- Clamps two small windows on a crawler's stern, one for a rear camera and one for a lamp.
- Datum: the midpoint between the two openings, on the flat stern face.
- Openings 26.5 mm to each side, each ringed by an O-ring of 14.5 mm mean diameter and 1.5 mm cord, in a groove 1.15 mm deep in the hull.
- Glass: 18 mm across, 2 mm thick.
- M3 threads in the hull at ±14 mm across and ±7 mm up and down.
- Room: 15 mm above and below the datum. Midway between the windows the tail's sleeve, swung upright, comes to 4 mm from the stern face.
- Pressure: 1 bar, from inside or outside. Knocks and sewage.
- Yearly need: 150.

One plate for both windows needs four screws and keeps the panes level with each other. It is milled from 316 flat bar, 74 × 24 × 3.5 mm, which stays inside the height allowed, clears the upright tail by 0.5 mm and takes knocks that would chip bare glass.

Each pane sits in a pocket 18.2 mm across and 2.05 mm deep. The plate therefore lands on the hull before it can crush the glass, and the O-ring, squeezed by about 0.3 mm, holds the pane out against its lip. That rests on 0.05 mm of slack, less than the ±0.1 mm usual on a milled depth, so the drawing must hold the pocket to 2.05 to 2.10 mm and the panes to 1.95 to 2.00 mm. The squeeze then stays between 0.2 and 0.3 mm. The lip is 1.45 mm thick round a 13 mm opening and overlaps the glass by 2.5 mm. Gas at 1 bar inside pushes with about 17 N on the sealed area. Water outside pushes the glass the other way, onto its seal.

The M3 heads are countersunk and the outer edge has a 0.5 mm chamfer, so debris finds little to catch on.

The part in CadQuery (millimetres):

```python
"""Rear bezel."""

import cadquery as cq

CLEARANCE = {2: 2.4, 2.5: 2.9, 3: 3.4, 4: 4.5, 5: 5.5, 6: 6.6}
SUNK_HEAD = 2.24  # ISO 10642: head across, in thread diameters
REAR_BEZEL = (74, 24, 3.5)
REAR_EYES = (-26.5, 26.5)
REAR_SCREWS = (28, 14)
REAR_GLASS = (18, 2)

length, height, thick = REAR_BEZEL
bezel = (
    cq.Workplane("XY")
    .box(length, height, thick, centered=(True, True, False))
    .edges("|Z")
    .fillet(4)
    .faces(">Z")
    .edges()
    .chamfer(0.5)
)
bezel = (
    bezel.faces("<Z")
    .workplane(origin=(0, 0, 0))
    .pushPoints([(y, 0) for y in REAR_EYES])
    .cboreHole(13, REAR_GLASS[0] + 0.2, REAR_GLASS[1] + 0.05)
    .faces("<Z")
    .edges(cq.selectors.RadiusNthSelector(-1))
    .chamfer(0.2)
)
bezel = (
    bezel.faces(">Z")
    .workplane(origin=(0, 0, thick))
    .rarray(*REAR_SCREWS, 2, 2)
    .cskHole(CLEARANCE[3], SUNK_HEAD * 3, 90)
)

result = bezel
```
